One part ends all four gear trains of a robot vacuum: two turn wheels, two turn side brushes. That makes 400,000 a year. It receives the last mesh and carries the wheel or brush.

Distances run along the axis from the gear's inner face.
- Driving pinion: 12 teeth, module 0.6, 20°, profile shift +0.3; centre 15.6 mm away; teeth from −0.5 to 4.5. The reduction is 40 to 12.
- Bearings: a 5.16 mm bore from −0.2 to −4.7, and an 8.16 mm bore from 4.7 to 11.3 or 12.7, which narrows outward by 0.6° a side
- Wheel or brush: seats from 13.1 to 19.7 on two flats 6 mm apart. The wheel is also held by a 2.9 mm tapping screw in the end. The brush has two sprung barbs, 3.5 to 3.7 mm wide, which need a catch at 13.1 to 14.3, 3.42 mm from the axis.

A wheel takes 0.12 N·m, and 0.5 when stalled. The robot's 15 N may rest on it, 16 mm out.

Gear and axle are one acetal moulding, so no joint has to carry the torque. Acetal also runs well in plain plastic bores.

The gear has 40 teeth with a shift of −0.3, matching the pinion, and a 4.2 mm face. With the whole load on the tip of one tooth, 0.12 N·m gives 18 MPa at the root. A stall gives 42 × 1.29 / (4.2 × 1.02² / 6) = 74 MPa, just above the material's yield. That load comes at once, before a stall can be timed, so the motor's current must be limited to what gives 0.4 N·m at the wheel, or 59 MPa.

A 5 mm tail and an 8 mm journal hold the axle on both sides of the gear. The tip is 7.5 mm round with the two flats. Twisting it at 0.5 N·m makes roughly 12 MPa.

Both ends are cored: a 2.3 mm pilot takes the wheel's screw and a 2.5 mm hole runs up the tail. A 2 mm deep ring recess thins the gear's body. These keep sections even, so the teeth stay round. The notches for the brush are on every copy, so one mould serves both uses.

CAD program (FreeCAD, mm):

```python
"""Output gear."""

import FreeCAD as App
import Part
from FreeCAD import Vector
from math import acos, cos, degrees, pi, radians, sin, tan

RIB = 1.2
DRAFT = 0.6  # degrees
BIG_PILOT = 2.3
COARSE = 0.6
COARSE_WHEEL = 40
SHIFT, BACKLASH, ADDENDUM = 0.3, 0.12, 0.9
OUTPUT_FACE = 4.2
AXLE_D = 8
AXLE_FLATS = 6
AXLE_JOURNAL = 13.1
AXLE_END = 19.7
TAIL_D = 5
TAIL_L = 4.3
AXLE_NOTCH, NOTCH_L = 3.42, 1.2  # takes the barbs of a side brush


def slope(angle):
    return tan(radians(angle))


def disc(d, z0, z1):
    return Part.makeCylinder(d / 2, z1 - z0, Vector(0, 0, z0))


def pilot(mouth, end):
    """Hole for a tapping screw, with its lead-in."""
    r, lead = BIG_PILOT / 2, 0.4
    hole = Part.makeCone(r - (mouth - end) * slope(DRAFT), r, mouth - lead - end, Vector(0, 0, end))
    return hole.fuse(Part.makeCone(r, r + 0.3, lead, Vector(0, 0, mouth - lead)))


def teeth(module, count, shift, phase=0):
    """An involute spur gear of 20 degrees, with a tooth at the phase angle."""
    pitch, pressure = module * count / 2, radians(20)
    base, tip, root = pitch * cos(pressure), pitch + module * (ADDENDUM + shift), pitch - module * (1.25 - shift)
    start = max(base, root + 0.1)

    def involute(a):
        return tan(a) - a

    def half(r):
        thickness = module * (pi / 2 + 2 * shift * tan(pressure)) - BACKLASH / 2
        return thickness / (2 * pitch) + involute(pressure) - involute(acos(min(base / r, 1)))

    def at(r, side, k):
        a = radians(phase + 360 * k / count + side * degrees(half(r)))
        return Vector(r * cos(a), r * sin(a), 0)

    def flank(side, radii, k):
        return Part.Arc(*[at(r, side, k) for r in radii]).toShape()

    radii, edges = (start, (start + tip) / 2, tip), []
    for k in range(count):
        edges += [
            Part.makeLine(at(root, -1, k), at(start, -1, k)),
            flank(-1, radii, k),
            Part.makeLine(at(tip, -1, k), at(tip, 1, k)),
            flank(1, radii[::-1], k),
            Part.makeLine(at(start, 1, k), at(root, 1, k)),
            Part.makeLine(at(root, 1, k), at(root, -1, k + 1)),
        ]
    return Part.Face(Part.Wire(edges))


def flatted():
    """The tip of an axle, with its two flats."""
    length = AXLE_END - AXLE_JOURNAL
    grow = length * slope(DRAFT)
    r, flat = (AXLE_D - 0.5) / 2, AXLE_FLATS / 2
    # the seam of the cone lies at a flat, which cuts it away
    cone = Part.makeCone(r + grow, r, length, Vector(0, 0, AXLE_JOURNAL)).rotated(Vector(0, 0, 0), Vector(0, 0, 1), 90)
    section = Part.makePolygon([
        Vector(-AXLE_D, -flat - grow, AXLE_JOURNAL),
        Vector(-AXLE_D, flat + grow, AXLE_JOURNAL),
        Vector(-AXLE_D, flat, AXLE_END),
        Vector(-AXLE_D, -flat, AXLE_END),
        Vector(-AXLE_D, -flat - grow, AXLE_JOURNAL),
    ])
    return cone.common(Part.Face(section).extrude(Vector(2 * AXLE_D, 0, 0)))


def axle_notch():
    z, reach = AXLE_JOURNAL + NOTCH_L, AXLE_D / 2 - AXLE_NOTCH
    corners = [
        (AXLE_NOTCH, AXLE_JOURNAL),
        (AXLE_NOTCH, z),
        (AXLE_D / 2, z + reach),
        (4 * AXLE_D, z + reach),
        (4 * AXLE_D, AXLE_JOURNAL),
        (AXLE_NOTCH, AXLE_JOURNAL),
    ]
    section = Part.makePolygon([Vector(x, -2.2, z) for x, z in corners])
    return Part.Face(section).extrude(Vector(0, 4.4, 0))


gear = teeth(COARSE, COARSE_WHEEL, -SHIFT, 180 / COARSE_WHEEL).extrude(Vector(0, 0, OUTPUT_FACE))
gear = gear.cut(disc(19, 2.2, OUTPUT_FACE).cut(disc(10.5, 2.2, OUTPUT_FACE)))
gear = gear.fuse(disc(10.5, OUTPUT_FACE, OUTPUT_FACE + 0.3))
gear = gear.fuse(disc(TAIL_D, -TAIL_L, 0))

journal = AXLE_JOURNAL - OUTPUT_FACE
gear = gear.fuse(Part.makeCone(AXLE_D / 2, AXLE_D / 2 - journal * slope(DRAFT), journal, Vector(0, 0, OUTPUT_FACE)))

notch = axle_notch()
tip = flatted().cut(notch).cut(notch.mirror(Vector(0, 0, 0), Vector(1, 0, 0)))
gear = gear.fuse(tip)

ends = [e for e in gear.Edges if any(abs(e.CenterOfMass.z - z) < 0.001 for z in (AXLE_END, -TAIL_L))]
gear = gear.makeChamfer(0.4, ends)

gear = gear.cut(pilot(AXLE_END, OUTPUT_FACE))
depth = TAIL_L + OUTPUT_FACE - RIB
gear = gear.cut(Part.makeCone(TAIL_D / 4, TAIL_D / 4 - depth * slope(1), depth, Vector(0, 0, -TAIL_L)))

result = gear
Part.show(result)
```
